- Blocks the light beam of three fixed slot sensors as a slide's carriage passes at up to 500 mm/s.
- Heights are from the machine bed, distances outward from the carriage's side face, in mm.
- Fixing: that side face, flat from z 33.5 to 49.5, with two M2 threads 14 apart at z 45.4.
- Sensors: slots open upward, from 2.4 to 6.2 out, top z 32.7, floor z 26.7. The beam crosses at the middle of each sensor along the travel.
- The two closest sensors are 16.5 apart and must not both be blocked.
- In a crash the carriage's middle can run 3.1 past an end sensor's beam, which must still be blocked.
- No load but its own weight; indoors.
- 400 a year.

The fixing face is above the slots and the beam lies further out, so the flag steps outward and then down. That suits bent sheet: 1.2 mm DC01, laser cut, bent and blackened.

The blade hangs with its faces 3.7 and 4.9 mm out, in the middle of the slot, with 1.3 mm free on each side. Its tip at z 27.7 reaches 5 mm into the slot and stays 1 mm off the floor.

The blade is 6.6 mm wide, 3.3 mm either side of the carriage's middle. After a 3.1 mm overrun that still reaches 0.2 mm past the beam's centre, a thin margin to be tested, and it is far too narrow to block two sensors 16.5 mm apart.

The bar on the carriage is 19.4 × 4.2 mm, with two 2.2 mm holes for the screws. The bends have a 0.6 mm inside radius.

CAD program (CadQuery, mm):

```python
"""Flag. Its bar lies on the carriage's side face at y = 0; outward is -y, x = 0 is the carriage's middle, and z is the height above the machine bed."""

import math
import cadquery as cq

SENSOR_W = 8.6
FLAG_T, FLAG_R = 1.2, 0.6
FLAG_BAR_L, FLAG_BAR_H, FLAG_BAR_R = 19.4, 4.2, 0.6
FLAG_Z = 45.4
FLAG_PITCH = 14
FLAG_HOLE = 2.2
BLADE_W, BLADE_TOP, BLADE_TIP = 6.6, 42.6, 27.7
BLADE_OUT = (SENSOR_W + FLAG_T) / 2  # its outer face, from the carriage's side face


def corners(body, *points):
    """The edges of a body along x at these (y, z)."""
    return body.edges("|X").filter(
        lambda e: any(math.dist((e.Center().y, e.Center().z), p) < 0.01 for p in points)
    )


bar_foot, under, inner = FLAG_Z - FLAG_BAR_H / 2, BLADE_TOP - FLAG_T, FLAG_T - BLADE_OUT

bar = (
    cq.Workplane("XZ", origin=(0, 0, FLAG_Z))
    .rect(FLAG_BAR_L, FLAG_BAR_H)
    .extrude(FLAG_T)
    .edges("|Y")
    .fillet(FLAG_BAR_R)
    .faces("<Y")
    .workplane(origin=(0, 0, FLAG_Z))
    .rarray(FLAG_PITCH, 1, 2, 1)
    .hole(FLAG_HOLE)
)

blade = (
    cq.Workplane("YZ", origin=(-BLADE_W / 2, 0, 0))
    .polyline([
        (0, bar_foot),
        (-FLAG_T, bar_foot),
        (-FLAG_T, BLADE_TOP),
        (-BLADE_OUT, BLADE_TOP),
        (-BLADE_OUT, BLADE_TIP),
        (inner, BLADE_TIP),
        (inner, under),
        (0, under),
    ])
    .close()
    .extrude(BLADE_W)
)
blade = corners(blade, (-FLAG_T, BLADE_TOP), (inner, under)).fillet(FLAG_R)
blade = corners(blade, (-BLADE_OUT, BLADE_TOP), (0, under)).fillet(FLAG_R + FLAG_T)

result = bar.union(blade)
```
